The canopy covers a lantern's globe, steers hot gas into a centre tube, and carries the globe when it is lifted. Heights are from the glass's top edge, with the globe lowered.

- Glass: 72 mm neck, 87 mm bead.
- Centre tube: 24 mm outside, its foot 31.5 mm up. The canopy slides on it and must never leave it.
- Two fixed stops, 12 to 15 mm from the axis, are 85 mm up. Lift needed: 47 mm.
- A spring strap, 5.5 mm wide, pulls with up to 15 N. Its two feet lie on top, running outward from 15 mm in front of and behind the axis.
- Two 2.5 mm wires are fixed below, 33 to 42 mm to left and right.
- A 2 mm wire clip for the glass passes through at x ±6.5, y −37.4 and x ±2.9, y 37.9 mm.
- A guard with a 128 mm opening lifts off over it.
- About 180 °C, rain. 50,000 a year.

Collar, dome and rim come from one sheet of 0.61 mm DC01 steel, so they need no joints between them in the hot gas. The narrow collar on a wide dome takes four draws. Heat-resisting paint finishes it.

The collar's bore is 24.6 mm, for 0.3 mm of play all round. Its top is 35.5 mm up, so it embraces the tube by 4 mm at rest and meets the stops after 49.5 mm of lift.

The dome falls away at 27 degrees near its edge and leaves open metal outside the collar, where the strap's feet can be spot-welded. The side wires are welded beneath it.

The rim is 97 mm across, 5 mm beyond the bead all round, and is rolled under in a 3.8 mm curl that stiffens it and hides the edge. Two slots in front, 3.4 x 3 mm, pass the clip's ends. One behind, 9 x 3.2 mm, lets its loop move up and down.

The model, in FreeCAD:

```python
"""Canopy. Z = 0 is the brim's upper face, 17 mm above the glass's top edge; the front is at -Y."""

from math import atan2, copysign, cos, degrees, radians, sin, tan
import FreeCAD as App
import Part
from FreeCAD import Vector

MEDIUM = 0.61
CENTRE_D = 24
GLOBE_NECK_R = 36
CANOPY_D = 97
CANOPY_BRIM_R = 43.5
CANOPY_SLOPE = 27
CANOPY_H = 11.3
CURL_R, CURL_ANGLE = 1.9, 260
COLLAR_H, COLLAR_BORE = 18.5, CENTRE_D + 0.6
HOLDER_D = 2
HOLDER_ARC = (-71, 76.5)
HOLDER_RUN = 6


def polar(r, angle):
    return Vector(r * cos(radians(angle)), r * sin(radians(angle)), 0)


def arc(start, heading, radius, turn):
    """Start, middle and end of an arc (degrees to the left), each a point and its heading."""
    side = copysign(radius, turn)
    centre = start + polar(side, heading + 90)
    return [(centre - polar(side, h + 90), h) for h in (heading, heading + turn / 2, heading + turn)]


def rounded(corner, radius, heading, after):
    """The arc that rounds a corner between two headings."""
    reach = radius * tan(radians(abs(after - heading)) / 2)
    return arc(corner - polar(reach, heading), heading, radius, after - heading)


def canopy_line():
    """The arcs of collar, dome, brim and rolled rim; straights join them."""
    r = COLLAR_BORE / 2 + MEDIUM
    knee = Vector(CANOPY_BRIM_R, 0, 0) + polar(15, 180 - CANOPY_SLOPE)
    dome = degrees(atan2(knee.y - CANOPY_H, knee.x - r))
    return [
        rounded(Vector(r, CANOPY_H, 0), 2, -90, dome),
        rounded(knee, 50, dome, -CANOPY_SLOPE),
        rounded(Vector(CANOPY_BRIM_R, 0, 0), 3, -CANOPY_SLOPE, 0),
        arc(Vector(CANOPY_D / 2 - CURL_R, 0, 0), 0, CURL_R, -CURL_ANGLE),
    ]


def shell(line, t):
    """A round sheet piece under its upper face, which runs from the collar outward."""
    upper = [[p for p, h in bend] for bend in line]
    under = [[p + polar(t, h - 90) for p, h in reversed(bend)] for bend in reversed(line)]
    first = last = Vector(COLLAR_BORE / 2 + t, COLLAR_H, 0)
    section = []
    for start, middle, end in upper + under:
        section += [Part.LineSegment(last, start), Part.Arc(start, middle, end)]
        last = end
    top = Vector(COLLAR_BORE / 2, COLLAR_H, 0)
    section += [Part.LineSegment(last, top), Part.LineSegment(top, first)]
    face = Part.Face(Part.Wire([s.toShape() for s in section]))
    face.rotate(Vector(0, 0, 0), Vector(1, 0, 0), 90)
    return face.revolve(Vector(0, 0, 0), Vector(0, 0, 1), 360)


def slot(length, width, x, y):
    """A round-ended cutter along X, from Z = 0 up."""
    r = width / 2
    h = length / 2 - r
    a, b = Vector(x - h, y - r, 0), Vector(x + h, y - r, 0)
    c, d = Vector(x + h, y + r, 0), Vector(x - h, y + r, 0)
    outline = [
        Part.LineSegment(a, b),
        Part.Arc(b, Vector(x + h + r, y, 0), c),
        Part.LineSegment(c, d),
        Part.Arc(d, Vector(x - h - r, y, 0), a),
    ]
    return Part.Face(Part.Wire([s.toShape() for s in outline])).extrude(Vector(0, 0, COLLAR_H))


HOLDER_R = GLOBE_NECK_R + HOLDER_D / 2 + 0.5
FRONT_LEG, REAR_LEG = [polar(HOLDER_R, a) + polar(HOLDER_RUN, a + turn) for a, turn in zip(HOLDER_ARC, (-90, 90))]
CANOPY_SLOTS = [(HOLDER_D + 1.4, HOLDER_D + 1, s * FRONT_LEG.x, FRONT_LEG.y + 0.4) for s in (1, -1)]  # length, width, x, y
CANOPY_SLOTS += [(2 * REAR_LEG.x + HOLDER_D + 1.2, HOLDER_D + 1.2, 0, REAR_LEG.y)]

result = shell(canopy_line(), MEDIUM)
for length, width, x, y in CANOPY_SLOTS:
    result = result.cut(slot(length, width, x, y))
Part.show(result)
```
